When a robot cleaner stops, dirt must not fall back out of its dust bin, so this flap covers the inlet and opens by the air stream alone. The inlet is a hole in a level floor inside the bin, 46 mm across the robot and 16 along it, with 2 mm corners; measured from the hole's front edge, the bin's front wall is 6.9 mm ahead, the floor runs at least 25 mm back, and the lid is 24 mm above the floor, its rim 20. The suction of the 45 W blower reaches 23 kPa, the flap should open by 60 degrees toward the front, dust and damp pass it all day, and the yearly need is 200,000.

With no spring or hinge pin to collect hair, the flap is one piece of rubber that bends at its front edge. EPDM stays supple in damp dust, and a flat shape is cheapest cut from sheet, here 0.3 mm thick, on a steel-rule die.

It measures 53 × 23 mm, so it laps the hole by 3.5 mm all round. At the front that strip is the bonding surface; on the other three sides it seals on the floor. The corners are rounded to 5.5 mm, which keeps the lap even.

It weighs about 0.43 g. Spread over the hole, that is 0.0042 N / 736 mm² = 5.7 Pa, which is little, but the bend of a thicker sheet is far stiffer. In 1 mm sheet with E about 4 MPa, holding the free part at 60 degrees would take E t³ θ / (2 L³) = 4 × 1³ × 1.05 / (2 × 19.5³) = 0.00028 N/mm², or 280 Pa. That is air at 22 m/s, 16 l/s through the hole, and a blower of 45 W and 23 kPa, whose pressure falls about evenly with the flow, gives at most 4 × 45 W / 23 kPa = 7.8 l/s.

Such a flap would open only part way, so the sheet is 0.3 mm thick. With the same E, bend and weight would then take about 10 Pa together, or 3 l/s. But if 40% of the 45 W reaches the air, the blower gives only 4 × 18 W / 23 kPa = 3.1 l/s with nothing in its way. So the EPDM is also a soft grade, 40 Shore A, with E about 1.7 MPa. The bend takes 1.7 × 0.3³ × 1.05 / (2 × 19.5³) = 0.0000032 N/mm², or 3.2 Pa, and the weight at 60 degrees half of its 5.7 Pa. Together that is 6.1 Pa, air at 3.2 m/s or 2.4 l/s, at which the blower has 23 × (1 - 2.4 / 3.1) = 5 kPa left for the filter and the ducts. The flap thus opens by the 60 degrees, and at rest it sags only about 0.3 mm into the hole.

The free part is 19.5 mm long. At 60 degrees its edge stands about 17 mm up and stays clear of the lid's rim at 20.

The part in CadQuery (millimetres):

```python
"""Bin flap. Lies on the inlet and keeps the dirt in; the air lifts it.

x runs across the robot, y forward and z up, from the room's floor under the robot's middle:
the hole's front edge is at y = -6.5 and the bin's floor at z = 58.
"""

import cadquery as cq

THIN = 2  # thickness of the bin's floor, whose underside is at NOSE_Z
INLET_Y = -14.5
NOSE_Z = 56
MOUTH_W = 46
MOUTH_H = 16
FLAP_T = 0.3  # soft EPDM sheet, 40 Shore A, thin enough for the air to bend

grow = 3.5

flap = (
    cq.Workplane("XY", origin=(0, INLET_Y, NOSE_Z + THIN))
    .rect(MOUTH_W + 2 * grow, MOUTH_H + 2 * grow)
    .extrude(FLAP_T)
    .edges("|Z")
    .fillet(2 + grow)
)

result = flap
```
